On the thigh of a knee sleeve, this mount carries a lift-off control box and passes air from it to a hose. Take the centre of the box's back as datum, y up the leg, z outward. The slack sleeve's outside lies 6.3 mm behind it, with a radius of 56.6 mm at y -28 and 59 mm at y 28; a 50 cm thigh stretches it to about 80 mm. The box is 53 mm square and has 8 x 2 mm magnets at (±9, ±15.5). Its air port at (0, -15) is a 4.4 mm hole with an 8 mm funnel, an O-ring from z 2.7 to 4 that seals on 4.2 mm, and room to z 5.5. A conical socket at (0, 15.5) narrows from 7.5 to 1.9 mm in 2.65 mm. The hose, 8.5 mm outside with a 5 mm bore, leaves straight down the leg and pulls up to 39 N; the box takes 30 N to lift off. Air reaches 30 kPa. It gets hand-washed, and we need 20,000 a year.

I mould it in hard TPU, which takes a needle, follows the leg and still holds magnets and a barb. The underside is cut to the slack sleeve's own curve, and a flange 7 mm wide and 1.2 mm thick spreads the box's pull into the cloth. At a radius of 80 mm the flange's sides reach 1.2 mm too deep, which the flange and the flesh take up. A shallow groove in it guides the stitches.

The deck is 29 x 42 mm and 3 mm thick, hollow beneath. Magnet pockets 2.1 mm deep keep the magnets just under the surface and leave 0.9 mm of floor. The magnets must be glued in: the pockets are 0.2 mm loose and open to the box, which pulls on each magnet with 7.5 N.

The spigot is 4.2 mm wide and 5.2 mm high, so it passes the O-ring and stops 0.3 mm short of the port's end. A recess in its tip takes a mesh against wash water. The cone peg, 7.2 to 1.6 mm, finds its socket from 2.9 mm off, but a box put on flat meets the taller spigot first, and the port's funnel catches that only from 2.2 mm off. Upside down, the taller spigot strikes that shallow socket and the box stands proud.

The hose barb has two square-backed ridges of 7.8 mm, which I estimate hold 60 N; that needs a wet pull test. An 11 mm notch under the barb lets the mould part on its axis.

CAD program (build123d, mm):

```python
"""Dock. Saddle that is sewn to the knit all round, but for the notch under its feed pipe: it carries the magnets, the air spigot and the feed hose's barb."""

from bisect import bisect
from build123d import *

LENGTH = 316
CUFF_Z = 301
BAND_TOP = 57
LEG = [(0, 44), (BAND_TOP, 44), (90, 47), (150, 50.5), (200, 53), (260, 57.5), (CUFF_Z, 59), (LENGTH, 59)]  # z (here up the leg from the sleeve's hem), outer radius
BARB_D, RIDGE_D, RIDGES, RIDGE_LAND, BARB_L = 6.4, 7.8, (3.5, 7.5), 0.4, 12  # two square-backed ridges, which show through the hose
BARB_BORE = 3.2
HOSE_BORE = 5
BOX_Z, DECK_R = 273, 64.5
SLIP = 0.1  # play a side where mouldings go together
MAGNET_X, MAGNET_Y, MAGNET_D, MAGNET_T, PAD_Z = 9, 15.5, 8, 2, 3  # four pairs hold with 30 N; the box asks 8 N at 10 g
MAGNET_SUNK = 0.1  # so that no magnet stands proud
PEG_Y = MAGNET_Y
PEG_D = (7.2, 1.6)
PEG_H = 2.5
AIR_Y = -15
SPIGOT_D, SPIGOT_H, SPIGOT_BORE, SPIGOT_LEAD = 4.2, 5.2, 1.8, (1, 0.3)
SCREEN_D = 2.7
SCREEN_SUNK = 0.8
DOCK_W, DOCK_L, DOCK_R, DOCK_WALL, DOCK_DRAFT = 29, 42, 4, 2, 1.5
DOCK_FLANGE, DOCK_FLANGE_T, STITCH = 7, 1.2, (3.5, 1, 0.4)  # sewing flange; its stitch groove's distance from the edge, width and depth
FEED_Y, FEED_Z, FEED_D, FEED_NOTCH = -27.5, -2.6, 5, 11  # the feed barb's shoulder and axis, its pipe, and the flange's notch under it
NOTCH_DRAFT = 4  # the mould's halves shut on each other along the notch's sides
ON_FLOOR = (Align.CENTER, Align.CENTER, Align.MIN)
HANGING = (Align.CENTER, Align.CENTER, Align.MAX)
BOX_PLANE = Plane((0, -DECK_R, BOX_Z), (1, 0, 0), (0, -1, 0))
CORNERS = [(1, 1), (-1, 1), (-1, -1), (1, -1)]
MAGNETS = [(a * MAGNET_X, b * MAGNET_Y) for a, b in CORNERS]


def radius(z):
    """The sleeve's outer radius: a smooth curve through LEG that never overshoots."""
    z = min(max(z, 0), LENGTH - 1e-9)
    rates = [(b[1] - a[1]) / (b[0] - a[0]) for a, b in zip(LEG, LEG[1:])]
    slopes = [0, *(2 * p * q / (p + q) if p * q > 0 else 0 for p, q in zip(rates, rates[1:])), 0]
    k = bisect([row[0] for row in LEG], z) - 1
    (z0, r0), (z1, r1) = LEG[k], LEG[k + 1]
    t, h = (z - z0) / (z1 - z0), z1 - z0
    return (1 + 2 * t) * (1 - t) ** 2 * r0 + t * (1 - t) ** 2 * h * slopes[k] + t * t * (3 - 2 * t) * r1 + t * t * (t - 1) * h * slopes[k + 1]


def stations(z0, z1, step=6):
    count = max(round((z1 - z0) / step), 2)
    return [z0 + (z1 - z0) * k / count for k in range(count + 1)]


def side_strip(h0, h1, z0, z1):
    """The section, in (r, z), of what lies from h0 to h1 above the sleeve."""
    with BuildSketch() as strip:
        with BuildLine():
            inner, outer = (Spline(*[(radius(z) + h, z) for z in stations(z0, z1)]) for h in (h0, h1))
            Line(inner @ 0, outer @ 0)
            Line(inner @ 1, outer @ 1)
        make_face()
    return strip.sketch


def front_layer(h0, h1, z0, z1):
    """That section, turned round the front half of the leg."""
    section = Plane.XZ.rotated((0, 0, 180)) * side_strip(h0, h1, z0, z1)
    with BuildPart() as body:
        revolve(section, Axis.Z, 180)
    return body.part


def barb_line(start):
    """Half section (x, r) of a hose barb, from its shoulder at start to its tip."""
    teeth = [(start + at + on, d / 2) for at in RIDGES for on, d in ((0, BARB_D), (0, RIDGE_D), (RIDGE_LAND, RIDGE_D))]
    return [(start, BARB_D / 2), *teeth, (start + BARB_L, HOSE_BORE / 2)]


def on_sleeve(h0, h1):
    """A layer of the sleeve under the box, in the box's frame."""
    return BOX_PLANE.to_local_coords(front_layer(h0, h1, BOX_Z - 60, BOX_Z + 60))


def dock_plan(inset):
    with BuildSketch() as plan:
        RectangleRounded(DOCK_W - 2 * inset, DOCK_L - 2 * inset, DOCK_R - inset)
    return plan.sketch


def feed_bore():
    return Solid.make_cone(BARB_BORE / 2 - 0.4, BARB_BORE / 2, AIR_Y + 1 - FEED_Y + BARB_L, Plane((0, AIR_Y + 1, FEED_Z), (1, 0, 0), (0, -1, 0)))


def feed_notch():
    """The room under the feed pipe and its barb, up to their axis."""
    with BuildPart() as notch:
        with BuildSketch(Plane.XY.offset(FEED_Z)):
            with Locations((0, -DOCK_L / 2)):
                Rectangle(FEED_NOTCH, DOCK_L, align=(Align.CENTER, Align.MAX))
        extrude(amount=-20, taper=-NOTCH_DRAFT)
    return notch.part


edge, wide, deep = STITCH
flange, skim, leg = on_sleeve(0, DOCK_FLANGE_T), on_sleeve(DOCK_FLANGE_T - deep, 2 * DOCK_FLANGE_T), on_sleeve(-30, 0)
outside, room, rim, notch = dock_plan(0), Pos(0, 0, -PAD_Z) * dock_plan(DOCK_WALL), dock_plan(-DOCK_FLANGE), feed_notch()
seam = dock_plan(edge - DOCK_FLANGE - wide / 2) - dock_plan(edge - DOCK_FLANGE + wide / 2)
with BuildPart() as groove:
    extrude(seam, -20)
    add(skim, mode=Mode.INTERSECT)
with BuildPart() as dock:
    extrude(rim, -20)
    add(flange, mode=Mode.INTERSECT)
    add(groove.part, mode=Mode.SUBTRACT)
    extrude(outside, -14, taper=-DOCK_DRAFT)
    extrude(room, -14, taper=-DOCK_DRAFT, mode=Mode.SUBTRACT)
    add([leg, notch], mode=Mode.SUBTRACT)
    with BuildSketch(Plane.YZ * Pos(0, FEED_Z)):
        pipe = FEED_D / 2
        Polygon((AIR_Y + 3, 0), (AIR_Y + 3, pipe - 0.7), (AIR_Y + 2.3, pipe), (FEED_Y + 0.8, pipe), *[(FEED_Y - x, r) for x, r in barb_line(0)], (FEED_Y - BARB_L, 0), align=None)
    revolve(axis=Axis((0, 0, FEED_Z), (0, 1, 0)))
    with Locations((0, AIR_Y)):
        Cylinder(SPIGOT_D / 2, SPIGOT_H - SPIGOT_LEAD[0], align=ON_FLOOR)
    with Locations((0, AIR_Y, SPIGOT_H)):
        Cone(SPIGOT_D / 2, SPIGOT_D / 2 - SPIGOT_LEAD[1], SPIGOT_LEAD[0], align=HANGING)
        Cylinder(SCREEN_D / 2 + SLIP / 2, SCREEN_SUNK, align=HANGING, mode=Mode.SUBTRACT)
        Cone(SPIGOT_BORE / 2 - 0.1, SPIGOT_BORE / 2, SPIGOT_H - FEED_Z, align=HANGING, mode=Mode.SUBTRACT)
    with Locations((0, PEG_Y)):
        Cone(PEG_D[0] / 2, PEG_D[1] / 2, PEG_H, align=ON_FLOOR)
        Cone(PEG_D[0] / 3, PEG_D[1] / 2, PAD_Z, align=HANGING, mode=Mode.SUBTRACT)
    with Locations(*MAGNETS):
        Cylinder(MAGNET_D / 2 + SLIP, MAGNET_T + MAGNET_SUNK, align=HANGING, mode=Mode.SUBTRACT)
    add(feed_bore(), mode=Mode.SUBTRACT)

result = dock.part
```
